- A rover's suspension beam swings ±30° on this part, which is fixed to the beam and turns in the body.
- Datum: the outer face of the body's pivot plate; positive outward.
- Two dry flanged bushes of 25 mm bore, with outer faces at −6.5 and −67.5 mm. End play: 0.2 mm. The plate's hole is 37 mm wide.
- Beam boss: face at +8, recess 22 mm across and 4 mm deep, six M4 threads on a 44 mm circle.
- Inner end: a stop lever 10 mm thick with a hexagonal hole for 22 mm across flats, an M20 × 1 nut 6 mm wide, then an encoder ring of 18 mm bore from −89 to −85.
- Two 6 mm cables pass through the middle.
- A wheel knock bends it with 352 N m; the stop lever may add 235 N m of torque.
- Splashed outdoors. Six a year.

Two 6 mm cables side by side need a 14 mm bore, and the bushes fix 25 mm outside. That section has a modulus of 1,383 mm³, so 352 N m gives 254 MPa at the outer bush, or 294 with the lever's torque. Aluminium 6061-T6 would yield at 240. I take 420 stainless bar, bought quenched and tempered to 600 MPa, turn it and passivate it.

A 32 mm collar passes the plate's hole and bears on the outer bush. Beyond it a 56 mm flange, 6 mm thick, meets the boss, with a short pilot for centring. Its six screws are countersunk from the inner side, because only 2 mm separates flange and plate.

Toward the inner end the diameters fall, so everything slides on: journal, hexagon, M20 thread, 18 mm seat. The journal ends at −67.7, where the lever stops and leaves 0.2 mm of play. The hexagon is 9.3 mm long, shorter than the lever, so the nut clamps the lever.

The model, in FreeCAD:

```python
"""Pivot axle."""

import math
import FreeCAD as App
import Part
from FreeCAD import Vector

PLATE_T = 8
JOURNAL = 25
BUSH_FLANGE = (35, 1.5)
AXLE_BORE = 14
AXLE_HEXAGON = 22
AXLE_PCD = 44
BLOCK = (76, 64, 58)
BLOCK_END = -PLATE_T - BLOCK[2]
END_PLAY = 0.2
LEVER_T = 10
LEVER_Z = BLOCK_END - BUSH_FLANGE[1] - END_PLAY
HEXAGON_END = LEVER_Z - LEVER_T + 0.7
AXLE_THREAD = 20
AXLE_END, AXLE_FLANGE, AXLE_FACE = -90, 56, 8
CLEAR = {3: 3.4, 4: 4.5, 5: 5.5, 6: 6.6, 8: 9}
SUNK_HEAD = {3: 6.72, 4: 8.96, 5: 11.2}
UP = Vector(0, 0, 1)


def circle_of(pcd, count, first=0):
    return [(pcd / 2 * math.cos(a), pcd / 2 * math.sin(a)) for a in (math.radians(first + k * 360 / count) for k in range(count))]


def clearance(at, along, m, depth):
    """A countersunk clearance hole."""
    d, sink = CLEAR[m], SUNK_HEAD[m]
    hole = Part.makeCylinder(d / 2, depth, at, along)
    return hole.fuse(Part.makeCone(sink / 2, d / 2, (sink - d) / 2, at, along))


BOSS_PILOT = (22, 4)
EDGE = 0.5
THREAD_EDGE = 0.4
RELIEF = (18.4, HEXAGON_END - 2, HEXAGON_END)

bore = AXLE_BORE / 2
thread = AXLE_THREAD / 2
journal = JOURNAL / 2
journal_end = BUSH_FLANGE[1] - PLATE_T
flange = AXLE_FLANGE / 2
pilot = (BOSS_PILOT[0] - 0.04) / 2
top = AXLE_FACE + 3

# half section (radius, z), with its square outer edges broken
section = [
    (bore + EDGE, AXLE_END),
    (9 - EDGE, AXLE_END),
    (9, AXLE_END + EDGE),
    (9, AXLE_END + 6),
    (thread - THREAD_EDGE, AXLE_END + 6),
    (thread, AXLE_END + 6 + THREAD_EDGE),
    (thread, RELIEF[1]),  # thread relief
    (RELIEF[0] / 2, RELIEF[1]),
    (RELIEF[0] / 2, RELIEF[2]),
    (journal - EDGE, HEXAGON_END),
    (journal, HEXAGON_END + EDGE),
    (journal, journal_end),
    (16 - EDGE, journal_end),
    (16, journal_end + EDGE),
    (16, 2),
    (flange - EDGE, 2),
    (flange, 2 + EDGE),
    (flange, AXLE_FACE - EDGE),
    (flange - EDGE, AXLE_FACE),
    (pilot, AXLE_FACE),
    (pilot, top - EDGE),
    (pilot - EDGE, top),
    (bore + EDGE, top),
    (bore, top - EDGE),
    (bore, AXLE_END + EDGE),
]
points = [Vector(r, 0, z) for r, z in section]
axle = Part.Face(Part.makePolygon(points + points[:1])).revolve(Vector(0, 0, 0), UP, 360)

# hexagon for the stop lever
height = LEVER_Z - HEXAGON_END
corners = [Vector(x, y, HEXAGON_END) for x, y in circle_of(AXLE_HEXAGON / math.cos(math.pi / 6), 6)]
hexagon = Part.Face(Part.makePolygon(corners + corners[:1])).extrude(UP * height)
axle = axle.cut(Part.makeCylinder(JOURNAL, height, Vector(0, 0, HEXAGON_END)).cut(hexagon))

PIVOT_AXLE_HOLES = [clearance(Vector(x, y, 2), UP, 4, AXLE_FACE - 2) for x, y in circle_of(AXLE_PCD, 6)]
axle = axle.cut(PIVOT_AXLE_HOLES)

result = axle.removeSplitter()
Part.show(result)
```
